Inside the probe of a laboratory homogenizer, a shaft carries the cutting tip at its lower end and a drive collar at its upper end. Heights are from the probe's open end.

Two PTFE bushes, bored to 6.1 mm and then pressed in with 0.06 mm of interference, guide it, from 17.8 to 26.8 mm and from 113.5 to 121.5 mm. Tip and collar each have a 6.00 mm counterbore 2 mm deep, followed by 6.5 mm of M4 x 0.7 thread. The counterbores' floors lie at 15.3 mm for the tip and 123.5 mm for the collar.

To change the bushes, the user must be able to hold the shaft still through a 4 mm hole in the probe's side, at 94.5 mm.

It runs at 35,000 rpm and carries 0.04 N·m, or 0.34 N·m for an instant if the tip jams. It touches the sample and is steam sterilised at 121 °C. Annual quantity: 5,000.

Whipping decides the diameter. Pinned in bushes about 95 mm apart, a bare 5.98 mm steel shaft has its first critical speed near 76,000 rpm. The overhung tip lowers that, so I use all the bushes allow. Expansion needs play as well. Loose bushes give 0.12 mm, but pressing them in closes their bores by about 0.07 mm, and heating to 121 °C takes the 0.05 mm that is left. They must be bored to 6.17 mm before they are pressed in, which keeps 0.12 mm of play in the cold probe.

The shaft is 316L for the sample and the steam. It is turned from bar, ground to 5.98 mm between its shoulders and passivated. The ground ends enter the 6.00 mm counterbores, so these centre tip and collar and the threads only pull them tight.

Each end has a 6.5 mm M4 stud with a 3 mm relief at the shoulder, which lets the thread run out and the parts seat. That is the weakest section: a jam gives 16 × 340/(π × 3³) = 64 MPa in shear, which 316L bears.

A 2 mm cross hole at the height of the side hole takes a pin to hold the shaft.

CAD program (build123d, mm):

```python
"""Rotor shaft. z runs up from its lower end, which lies 8.8 mm above the probe's open end."""

from build123d import *

TALL = 30
ADAPTER_L = 50
HUB_L = 23
TUBE_OUT = 108
TUBE_IN = 12
HUB_X = -ADAPTER_L - HUB_L
TIP_X, TUBE_L = HUB_X - TUBE_OUT, TUBE_OUT + TUBE_IN
PORTS_Z = (30.5, 94.5)
ROTOR_L = 16.5
ROTOR_BACK = 0.8
STUD_D = 4
STUD_L = 6.5
ROD_D = 5.98
ROD_SEAT_L = 2
RELIEF_W = 1.2
THRUST_T = 1.5
STUD_IN = ROD_SEAT_L + STUD_L
DRIVE_X = TIP_X + TUBE_L + THRUST_T
ROD_X = TIP_X + ROTOR_BACK + ROTOR_L - STUD_IN
ROD_L = DRIVE_X + STUD_IN - ROD_X
TOMMY_D, TOMMY_Z = 2, TIP_X + PORTS_Z[1] - ROD_X  # a pin through the upper port holds the shaft while the tip is undone
ROD_END = [(3, 0), (STUD_D, 0.5), (STUD_D, STUD_L), (ROD_D - 0.5, STUD_L), (ROD_D, STUD_L + 0.5)]
ROD_GROOVES = [(3, STUD_L - RELIEF_W, RELIEF_W), (3, ROD_L - STUD_L, RELIEF_W)]


def turned(outside, inside=None, grooves=()):
    """A round piece about z from its outlines, less its grooves."""
    inside = inside or [(0, outside[0][1]), (0, outside[-1][1])]
    with BuildPart() as piece:
        with BuildSketch(Plane.XZ):
            Polygon(*[(d / 2, z) for d, z in outside + inside[::-1]], align=None)
            for d, z, width in grooves:
                with Locations((d / 2, z)):
                    Rectangle(TALL, width, align=Align.MIN, mode=Mode.SUBTRACT)
        revolve(axis=Axis.Z)
    return piece.part


with BuildPart() as shaft:
    add(turned(ROD_END + [(d, ROD_L - z) for d, z in ROD_END[::-1]], grooves=ROD_GROOVES))
    with Locations((0, 0, TOMMY_Z)):
        Cylinder(TOMMY_D / 2, ROD_D + 2, rotation=(0, 90, 0), mode=Mode.SUBTRACT)

result = shaft.part
```
